Two plates side by side tie the lever of a jack's pump to its base; this is the right-hand one. They rock as the lever moves. Sideways distances are from the plane between the plates.

1. Upper and lower pins are 7.8 mm across, with 86 mm between their axes.
2. At the upper pin the plates lie against each other, and the lever's cheek is 4.7 mm from the plane.
3. At the lower pin the plate passes outside a lug whose flank is at 4.5 mm and whose top is 9.5 mm above the pin, rounded on the far side but flat towards the plunger.
4. Tension: up to 3 kN in this plate.
5. The plate also ends the lever's upstroke by meeting the pump plunger, 11.95 mm across. At that moment the upper pin's axis is 21.4 mm from the plunger's, and the lower pin's is 40 mm from it. Only the hand's pull acts there, but through the lever it presses the two plates on the plunger with about 20 times its force.
6. Outdoor use; 100,000 a year.

The plate must be near the plane at the top and outside the lug at the bottom, so it needs a joggle. I stamp it from 4 mm S355, which fits the 4.7 mm beside the cheek.

The joggle shifts the lower eye by 4.9 mm and clears the lug by 0.4 mm. It ends about 12 mm above the lower pin, beyond the lug's top: when the plate leans 12.5 degrees, the joggle's lowest edge is still 9.9 mm above the pin. Inside bend radii are 6 mm.

The plate is 18 mm wide, with 8 mm holes. Even if the full 4.9 mm offset bends it, the stress is 3,000 x 4.9 / 48 = 306 MPa plus 42 MPa of tension, just under the steel's 355 MPa. Across a hole only 10 mm of the width is left, but there the pin bears at most 2 mm from the middle of the plate's thickness: 3,000 x 2 / 26.7 = 225 MPa plus 75 MPa of tension.

For the stop, a nose at the upper eye reaches 14.6 mm towards the plunger. That length makes its 4 mm corner radius touch when the plate leans 12.5 degrees. Being part of the blank, the nose costs no extra operation. A 100 N pull on the lever presses each plate on the plunger with about 1 kN, which is 16 MPa over the nose's 16 x 4 mm. The round plunger touches only the inner edge of the rounded corner, 2 mm from the middle of the thickness and about 4 mm above the middle of the nose's depth, so bending adds 1,000 x 2 / 42.7 = 47 MPa and 1,000 x 4 / 171 = 23 MPa: 86 MPa in all, well under 355 MPa. The spot that touches will flatten a little at first, which hardly moves the stop.

The model, in CadQuery:

```python
"""Link right. Origin in the upper eye, on the inner face. The joggle takes the lower eye round the lug; the nose ends the upstroke."""

import math
import cadquery as cq

PUMP_Y = 5
LUG_Y = 45
PLUNGER_D = 12
PLUNGER_PLAY = 0.05
PIN_SPAN = 28
SOCKET_TOP_TILT = 40
LINK_L, LINK_W, LINK_T, LINK_KINKS, LINK_BEND_R, LINK_JOGGLE = 86, 18, 4, (50, 73), 6, 4.9
NOSE_DROP, NOSE_R, NOSE_ROOT_R = 7, 4, 1.5  # the links' stop nose
PIN_HOLE = 8


def link_lean(tilt):
    return math.degrees(math.asin((LUG_Y - PUMP_Y - PIN_SPAN * math.cos(math.radians(tilt))) / LINK_L))


def nose_reach(tilt):
    """How far the links' nose stands from the upper eye, so that it meets the plunger at this tilt."""
    lean, gap = math.radians(link_lean(tilt)), PIN_SPAN * math.cos(math.radians(tilt)) - (PLUNGER_D - PLUNGER_PLAY) / 2
    return NOSE_R + (gap - NOSE_R - (LINK_W / 2 - NOSE_R) * math.sin(lean)) / math.cos(lean)


NOSE_L = nose_reach(SOCKET_TOP_TILT)

# joggled strip, of even thickness through the bends
bend = math.atan2(LINK_JOGGLE, LINK_KINKS[1] - LINK_KINKS[0])
miter = LINK_T / 2 * math.tan(bend / 2)
inner = [(0, -LINK_KINKS[0] - miter), (LINK_JOGGLE, -LINK_KINKS[1] - miter)]
outer = [(LINK_T, -LINK_KINKS[0] + miter), (LINK_JOGGLE + LINK_T, -LINK_KINKS[1] + miter)]

strip = (
    cq.Workplane("XZ")
    .polyline(
        [(0, LINK_W), *inner, (LINK_JOGGLE, -LINK_L - LINK_W)]
        + [(LINK_JOGGLE + LINK_T, -LINK_L - LINK_W), *reversed(outer), (LINK_T, LINK_W)]
    )
    .close()
    .extrude(LINK_W, both=True)
)
for (x, z), radius in [
    (inner[0], LINK_BEND_R + LINK_T),
    (outer[0], LINK_BEND_R),
    (inner[1], LINK_BEND_R),
    (outer[1], LINK_BEND_R + LINK_T),
]:
    strip = strip.edges("|Y").edges(cq.selectors.NearestToPointSelector((x, 0, z))).fillet(radius)

# side outline with the stop nose and the pin holes
nose = (
    cq.Workplane("YZ")
    .polyline([(0, LINK_W / 2), (-NOSE_L, LINK_W / 2), (-NOSE_L, -NOSE_DROP), (0, -NOSE_DROP)])
    .close()
    .extrude(LINK_W, both=True)
    .edges("|X and <Y")
    .fillet(NOSE_R)
)
pins = (
    cq.Workplane("YZ")
    .pushPoints([(0, 0), (0, -LINK_L)])
    .circle(PIN_HOLE / 2)
    .extrude(LINK_W, both=True)
)
outline = (
    cq.Workplane("YZ")
    .center(0, -LINK_L / 2)
    .slot2D(LINK_L + LINK_W, LINK_W, 90)
    .extrude(LINK_W, both=True)
    .union(nose)
    .edges("|X")
    .edges(cq.selectors.NearestToPointSelector((0, -LINK_W / 2, -NOSE_DROP)))
    .fillet(NOSE_ROOT_R)
    .cut(pins)
)

result = strip.intersect(outline)
```
